This arm carries the right drive wheel of a robot vacuum, with its motor and gears. One a set, 200,000 a year.

Datum: the pivot, which is also the motor's axis, and a plane 1.5 mm outboard of the wheel.
- Pivot: a 28.8 mm hole in a wall 21.5 to 23.5 mm inboard.
- Motor: 24.4 mm across, 6.4 mm nose, M3 holes 8.5 mm either side.
- Gears on 2 mm pins at 15.5 and 32.3 mm, axle at 52.7 mm. Largest gear radii: 12.8, 13.6 and 16.5 mm. They fill 2 to 14 mm outboard.
- Axle bush 9 × 16 mm; the wheel's boss faces it 8.2 mm inboard.
- A flat cover carries the outer pivot, with screws at −9.8 and 73 mm.
- A spring loop, 4.6 mm inside, pulls rearward with 19 N, 25 mm above the pivot and 8 mm outboard.
- At full drop, 30°, press a switch 14.2 mm outboard, 17 mm behind and 23 mm above the pivot.

Peak wheel torque is 0.7 N m, amid hair and grit.

Since motor, gears and pivot share one line, the arm can be the gear case itself. I mould it in PA6-GF30, which keeps the shaft distances stiff under 0.7 N m.

The case is a tray 14 mm deep with a 2 mm floor and 1.9 mm walls, open outboard for the cover. Its ends have radii of 15 and 19.5 mm, which leaves 1.1 mm round the axle gear.

A sleeve of 28.6 mm reaches 25 mm inboard. It holds the motor and is the inner pivot journal as well, so no separate pin is needed. Draft thins it to 28.1 mm where it turns in the 28.8 mm hole; that play of 0.7 mm does the gears no harm, as they all sit in the arm. A boss surrounds the axle bush and grips it over 10 of its 16 mm. The pin holes are 1.98 mm, for a press fit.

The spring lug is 4 mm thick and about 10 mm wide at its root, where 19 N on 11 mm gives about 3 MPa. Its notched neck, 1.8 × 4 mm, passes through the 4.6 mm loop and sees some 5 MPa. A finger beside it reaches 15.8 mm outboard to the switch. A closed loop can't be got onto the neck: the lug's head above it is 5.7 × 4 mm, and the finger stands on that. So I ask the spring's designer to leave this loop open by 2.2 mm, between its tip and the coils. It then slips onto the 1.8 mm neck from the side with 0.4 mm to spare, and the spring's own pull keeps it there. A shallow ring in the floor clears the first gear's moulding gate.

The part in FreeCAD (millimetres):

```python
"""Wheel arm right. From the pivot, x runs to the axle and z outboard; up is -y."""

import FreeCAD as App
import Part
from FreeCAD import Vector
from math import acos, cos, pi, radians, sin, tan

DRAFT, DEEP_DRAFT = 1, 0.6
SCREWS = {2.2: (1.7, 2.5, 4.8, 5), 2.9: (2.3, 3.3, 6.2, 6.8), 3.5: (2.8, 3.9, 7.2, 8)}
SMALL = 2.2
PIN_SEAT = 1.98
SIDES = (-1, 1)
SKIN = 2
WHEEL_STAGES = [(0.5, 12, 50), (0.6, 12, 44), (0.8, 11, 40)]
WHEEL_SHAFTS = [sum(m * (a + b) / 2 for m, a, b in WHEEL_STAGES[:k]) for k in range(4)]
ARM = WHEEL_SHAFTS[-1]
ARM_DEPTH = 14
LUG = 25
FIRST_GATE = 3.6
GROOVE_WIDTH = 2
GROOVE_DEPTH = 0.6
ARM_SCREWS, ARM_R = [(-9.8, 0), (ARM + 20.3, 0)], (15, 19.5)
SPRING_NECK = 1.8
MOTOR_D = 24.4
MOTOR_HOLES = 8.5
UP = Vector(0, 0, 1)


def outline(corners, z, inset=0):
    """A counterclockwise polygon with its sides moved in by the inset; a third number rounds that corner."""
    points, runs, arcs = [Vector(c[0], c[1], z) for c in corners], [], []
    for k, corner in enumerate(corners):
        a = (points[k - 1] - points[k]).normalize()
        b = (points[(k + 1) % len(points)] - points[k]).normalize()
        here = points[k] + UP.cross(b - a) * (inset / (1 - a.dot(b)))
        if len(corner) > 2:
            turn = 1 if b.cross(a).z > 0 else -1
            half, r = acos(a.dot(b)) / 2, corner[2] - turn * inset
            first, last = here + a * (r / tan(half)), here + b * (r / tan(half))
            circle = Part.Circle(here + (a + b).normalize() * (r / sin(half)), UP * turn, r)
            runs.append((first, last))
            arcs.append(circle.toShape(circle.parameter(first), circle.parameter(last)))
        else:
            runs.append((here, here))
            arcs.append(None)
    edges = []
    for arc, run, following in zip(arcs, runs, runs[1:] + runs[:1]):
        if arc:
            edges.append(arc)
        edges.append(Part.LineSegment(run[1], following[0]).toShape())
    return Part.Wire(edges)


def rect(u0, u1, v0, v1, z, inset=0):
    (u0, u1), (v0, v1) = sorted((u0, u1)), sorted((v0, v1))
    return outline([(u0, v0), (u1, v0), (u1, v1), (u0, v1)], z, inset)


def link(a, ra, b, rb, z):
    """Two circles, the second further along x, and their common tangents."""
    a, b = Vector(a[0], a[1], z), Vector(b[0], b[1], z)
    spread = acos((ra - rb) / (b - a).Length)
    low, high = Vector(cos(spread), -sin(spread), 0), Vector(cos(spread), sin(spread), 0)
    return Part.Wire([
        Part.Circle(a, UP, ra).toShape(spread, 2 * pi - spread),
        Part.LineSegment(a + low * ra, b + low * rb).toShape(),
        Part.Circle(b, UP, rb).toShape(2 * pi - spread, 2 * pi + spread),
        Part.LineSegment(b + high * rb, a + high * ra).toShape(),
    ])


def prism(profile, start, end, draft):
    """The profile lofted from start to end, narrowing on the way by the draft."""
    inset = abs(end - start) * tan(radians(draft))
    return Part.makeLoft([profile(start, 0), profile(end, inset)], True, True)


def disc(d, start, end, draft=0, at=(0, 0)):
    """A round prism, narrowing from start to end by the draft."""
    height, base = abs(end - start), Vector(at[0], at[1], start)
    way = Vector(0, 0, 1 if end > start else -1)
    if not draft:
        return Part.makeCylinder(d / 2, height, base, way)
    return Part.makeCone(d / 2, d / 2 - height * tan(radians(draft)), height, base, way)


def arm_plan(z, inset=0):
    return link((0, 0), ARM_R[0] - inset, (ARM, 0), ARM_R[1] - inset, z)


def screw_lug(z, inset=0):
    return link((ARM + 17, 0), 5 - inset, ARM_SCREWS[1], 2.8 - inset, z)


def spring_hook(side, z, inset=0):
    notch = [(-4, LUG - 2.4), (2 - SPRING_NECK, LUG - 0.6, 0.6), (2 - SPRING_NECK, LUG + 0.6, 0.6), (-4, LUG + 1.6)]
    corners = [(t, side * v, *r) for t, v, *r in ((-6, 13), *notch, (-4, LUG + 3.5), (1.7, LUG + 3.5), (2.3, LUG - 3.5), (4, 14))]
    return outline(corners[::-side], z, inset)


side = -1

pins, axle = [(t, 0) for t in WHEEL_SHAFTS[1:3]], (ARM, 0)

arm = prism(arm_plan, 0, ARM_DEPTH, DEEP_DRAFT)
arm = arm.fuse(prism(screw_lug, 0, ARM_DEPTH, DEEP_DRAFT)).removeSplitter()
arm = arm.cut(prism(lambda z, inset: arm_plan(z, 1.9 + inset), SKIN, ARM_DEPTH, -DEEP_DRAFT))

# motor sleeve and inner journal
arm = arm.fuse(disc(28.6, 0, -25, DEEP_DRAFT)).removeSplitter()
arm = arm.cut(disc(MOTOR_D + 0.1, 0, -25, -DEEP_DRAFT))
arm = arm.fuse(disc(12.4, 0, -8, 0.5, axle)).removeSplitter()
arm = arm.fuse(disc(12.4, SKIN, 8.8, DRAFT, axle)).removeSplitter()

# the inside corners around the floor
corners = [e for e in arm.Edges if abs(e.BoundBox.ZMin - SKIN) < 0.001 and abs(e.BoundBox.ZMax - SKIN) < 0.001]
arm = arm.makeFillet(SKIN / 2, corners)

# the bush is pressed in here, and shut in by hub and gear
arm = arm.cut(disc(8.92, -8, SKIN, 0, axle))
arm = arm.cut(disc(9, SKIN, 9, -DEEP_DRAFT, axle))

arm = arm.fuse(disc(4.8, ARM_DEPTH, SKIN, -DRAFT, ARM_SCREWS[0])).removeSplitter()
for at in ARM_SCREWS:
    arm = arm.cut(disc(SCREWS[SMALL][0], ARM_DEPTH, 4, 0.5, at))

holes = [(6.6, (0, 0))] + [(3.2, (0, s * MOTOR_HOLES)) for s in SIDES] + [(PIN_SEAT, pin) for pin in pins]
for d, at in holes:
    arm = arm.cut(disc(d, 0, SKIN, 0, at))

gate_groove = disc(2 * FIRST_GATE + GROOVE_WIDTH, SKIN, SKIN - GROOVE_DEPTH, 0, pins[0]).cut(
    disc(2 * FIRST_GATE - GROOVE_WIDTH, SKIN, SKIN - GROOVE_DEPTH, 0, pins[0]))
arm = arm.cut(gate_groove)

# the spring's open loop slips onto its neck from the side
arm = arm.fuse(prism(lambda z, inset: spring_hook(side, z, inset), 6, 10, DRAFT)).removeSplitter()

# at full drop this finger presses the switch
finger = prism(lambda z, inset: rect(-2.2, 1.6, side * (LUG + 1.4), side * (LUG + 3.4), z, inset), 10, 15.8, 0.5)
arm = arm.fuse(finger).removeSplitter()

result = arm
Part.show(result)
```
